- Purpose: a glowing line round the top of a medical cart's lower box, seen from the front and both sides, which shows that the cart is on.
- Below: a flat sheet-metal top, 380 x 333 mm over all, with corners of radius 25.
- Above: a plastic lid of the same outline, which this part carries.
- Inside: three LED strips, 10 wide, 80 long and 2.5 high, lie on the metal top along the front and both sides. Their middles are 28 mm in from the outer edge. Their thin wires run beside them. The lead that feeds them, 3 mm thick, comes up through the metal top and needs 6.5 mm of height.
- Load: the lid, and now and then a hand leaning on it.
- Surroundings: indoors, wiped with disinfectant.
- 50 a year.

The part must spread light from three short strips into an even line, and serve as a spacer under the lid. Frosted acrylic is a good spacer and blurs the single LEDs, but it can't make an even line of strips as short as these. One closed frame, laser-cut from 10 mm sheet, has no joints to show as dark lines, and at 50 a year it needs no tool. Laser-cut edges hold stress, and alcohol in a disinfectant would craze them, so the frame is annealed at 80 °C for 4 hours and cooled slowly before it is glued.

The outline follows the box: 380 x 333 mm with 25 mm corners, so metal, band and lid are flush. The frame is 18 mm wide. The strips' outer edges lie 28 - 5 = 23 mm in, so there are 5 mm of air before the light enters the acrylic, and 18 mm of frosted material to scatter it.

That doesn't carry the light along the line. At 80 mm long, the front strip ends 190 - 40 = 150 mm short of each corner, and the side strips about 333 / 2 - 40 = 126 mm, so with them the band shows three bright patches and dark corners. The strips' designer is therefore asked for 300 mm in front and 250 mm at the sides, with their middles where they are now. Those end only about 40 mm short of each corner. The front corners get light from two strips. The rear ones get it from a side strip alone, so the line fades somewhat over its last 40 mm there. The frame is drawn to take them: it is 380 - 36 = 344 mm by 333 - 36 = 297 mm inside, and the front strip's ends stay 190 - 28 - 5 - 150 = 7 mm clear of the side strips.

At 10 mm high the band keeps the lid well clear of strips and wires. The same 18 mm gives a broad face above and below for glue, so no screws cast shadows. A leaning hand only presses on the frame, which stands on the box all round.

The part in build123d (millimetres):

```python
"""Light band. The origin is on the floor under the cart's middle, and the front looks toward -y; the metal top is at z = 558."""

from functools import cache
from math import copysign, radians, sin, tan
from build123d import *

BOX_HALF = 190
BOX_FRONT = -245
BOX_REAR = 88
BOX_TOP = 558
BOX_R = 25
BAND_T = 10


def outline(points):
    """A face through (x, y) corners; a third number rounds a corner, or chamfers it if negative."""
    corners, edges = [], []
    for before, at, after in zip(points[-1:] + points[:-1], points, points[1:] + points[:1]):
        p, size = Vector(*at[:2]), at[2] if len(at) > 2 else 0
        a, b = (Vector(*before[:2]) - p).normalized(), (Vector(*after[:2]) - p).normalized()
        half_angle = radians(a.get_angle(b)) / 2
        back = size / tan(half_angle) if size > 0 else -size
        crown = p + (a + b).normalized() * (size / sin(half_angle) - size) if size > 0 else None
        corners.append((p + a * back, crown, p + b * back))
    for (start, crown, end), (following, _, _) in zip(corners, corners[1:] + corners[:1]):
        if (end - start).length > 1e-6:
            edges.append(Edge.make_line(start, end) if crown is None else Edge.make_three_point_arc(start, crown, end))
        if (following - end).length > 1e-6:
            edges.append(Edge.make_line(end, following))
    face = Face(Wire(edges))
    return face if face.normal_at().Z > 0 else -face


def inset(points, by, closed=True):
    """The corners moved to the left of their way by a distance, with the radii that follow."""
    moved = []
    for k, at in enumerate(points):
        p = Vector(*at[:2])
        a = (p - Vector(*points[k - 1][:2])).normalized() if closed or k else None
        b = (Vector(*points[(k + 1) % len(points)][:2]) - p).normalized() if closed or k < len(points) - 1 else a
        a = b if a is None else a
        q = p + Vector(-a.Y - b.Y, a.X + b.X) * (by / (1 + a.dot(b)))
        moved.append((q.X, q.Y, max(at[2] - copysign(1, a.cross(b).Z) * by, 0) if len(at) > 2 and at[2] else 0))
    return moved


def rounded(x0, y0, x1, y1, r=0):
    return [(x0, y0, r), (x1, y0, r), (x1, y1, r), (x0, y1, r)]


def slab(points, z0, z1, plane=Plane.XY, mode=Mode.ADD):
    """Extrudes an outline or face that lies on the plane from z0 to z1 along its normal."""
    face = outline(points) if isinstance(points, list) else points
    extrude(plane.offset(z0) * face, z1 - z0, dir=plane.z_dir, mode=mode)


BOX_PLAN = rounded(-BOX_HALF, BOX_FRONT, BOX_HALF, BOX_REAR, BOX_R)


@cache
def make_light_band():
    with BuildPart() as band:
        slab(BOX_PLAN, BOX_TOP, BOX_TOP + BAND_T)
        slab(inset(BOX_PLAN, 18), BOX_TOP, BOX_TOP + BAND_T, mode=Mode.SUBTRACT)
    return band.part


result = make_light_band()
```
